- Hinged guard door with a large window, on a robot cell.
- Opening: 930 × 1,168 mm. Datum: its hinge-side edge and mid-height.
- Three hinges at heights 0 and ±530, each with two M5 screws at ±18 mm, 23.5 mm from the datum edge.
- Lock tongue: held by two M5 threads, 26 mm from the opposite edge, at heights ±27.
- Handle: M6 screws at 120 mm centres, near the lock edge.
- Window: polycarbonate, 800 × 1,038 × 6 mm, about 6 kg, on 15 mm wide foam tape behind the skin.
- The lock's body starts 27 mm behind the door's outer face.
- Two buffers stop the door's skin from behind at heights ±400.
- Opened by hand, indoors. Quantity: 40 a year.

I make the door as one shallow tray of 2 mm DC01, laser cut and folded, rather than a welded frame. One piece has no corner joints to straighten, and suits 40 a year.

It is 924 × 1,162 mm, so 3 mm stays free on each side. All four edges fold back 25 mm: that stiffens the rim around the window and ends 2 mm short of the lock's body. The cut-out is 764 × 1,002 mm. The pane then overlaps by 18 mm all round, enough for the 15 mm tape, and an 80 mm frame remains for the fittings.

Two millimetres is too thin for a good M5 thread, so the hinge holes are 6.4 mm for clinch nuts, and two 5 mm holes take clinch studs for the tongue. With the pane and fittings, the door weighs about 13 kg. The pull on the top hinge is 13 × 9.81 × 462/1,060 = 56 N.

CAD program (CadQuery, mm):

```python
"""Door, seen from outside, y up. The origin is the middle of its outer face; the opening's hinge-side edge lies at x = -465."""

import cadquery as cq

DOOR_BAY = 930
HEIGHT = 2200
ROOF_T = 2
TOP = HEIGHT - ROOF_T
SKIN = 2
RAIL_H = 200
HEADER_Z, SILL_Z = TOP - RAIL_H, 600
SILL_TOP = SILL_Z + RAIL_H
THRESHOLD_H = 30
DECK = SILL_TOP + THRESHOLD_H  # height of the opening's lower edge above the floor
CLINCH_D = 5
DOOR_GAP = 3
DOOR_D = 25
DOOR_FRAME = 80
OPENING_H = HEADER_Z - DECK
HINGE_PITCH = 530
HINGE_SCREW = (22, 18)
CLINCH_HOLE = 6.4  # for the M5 nuts behind the hinges
HANDLE_PITCH = 120
HANDLE_IN = 42
ACTUATOR_STUDS = [(s * 27, 26) for s in (-1, 1)]
CLEAR = {3: 3.4, 4: 4.5, 5: 5.5, 6: 6.6, 8: 9, 10: 11, 12: 13.5}


def folded_edge(plane, edge, length, t, depth):
    """A flange folded back along the side at the given distance from the middle, with its bend."""
    outer = 2 * t
    return (
        cq.Workplane(plane)
        .moveTo(edge - outer - 1, 0)
        .lineTo(edge - outer, 0)
        .tangentArcPoint((edge, -outer), relative=False)
        .lineTo(edge, -depth)
        .lineTo(edge - t, -depth)
        .lineTo(edge - t, -outer)
        .tangentArcPoint((edge - outer, -t), relative=False)
        .lineTo(edge - outer - 1, -t)
        .close()
        .extrude(length / 2 - outer, both=True)
    )


def wing(plane, edge, length, t, depth):
    """The flange runs on to close the corner."""
    top = -2 * t - 1
    return (
        cq.Workplane(plane)
        .center(edge - t / 2, (top - depth) / 2)
        .rect(t, depth + top)
        .extrude(length / 2 - t - 0.2, both=True)
    )


DOOR_H = OPENING_H - 2 * DOOR_GAP
HINGE_Y = (-HINGE_PITCH, 0, HINGE_PITCH)

bay = DOOR_BAY

w = bay - 2 * DOOR_GAP
door = (
    cq.Workplane("XY")
    .rect(w - 4 * SKIN, DOOR_H - 4 * SKIN)
    .rect(w - 2 * DOOR_FRAME, DOOR_H - 2 * DOOR_FRAME)
    .extrude(-SKIN)
)

for plane, across, length, mirror_plane in (("XZ", w, DOOR_H, "YZ"), ("YZ", DOOR_H, w, "XZ")):
    flange = folded_edge(plane, across / 2, length, SKIN, DOOR_D).union(
        wing(plane, across / 2, length, SKIN, DOOR_D)
    )
    door = door.union(flange).union(flange.mirror(mirror_plane))

hinge_holes = [((DOOR_GAP - bay) / 2 + HINGE_SCREW[0], y + s * HINGE_SCREW[1]) for y in HINGE_Y for s in (-1, 1)]
stud_holes = [(bay / 2 - inset, y) for y, inset in ACTUATOR_STUDS]
handle_holes = [(w / 2 - HANDLE_IN, s * HANDLE_PITCH / 2) for s in (-1, 1)]

for points, d in ((hinge_holes, CLINCH_HOLE), (stud_holes, CLINCH_D), (handle_holes, CLEAR[6])):
    door = door.cut(cq.Workplane("XY").pushPoints(points).circle(d / 2).extrude(-SKIN))

result = door
```
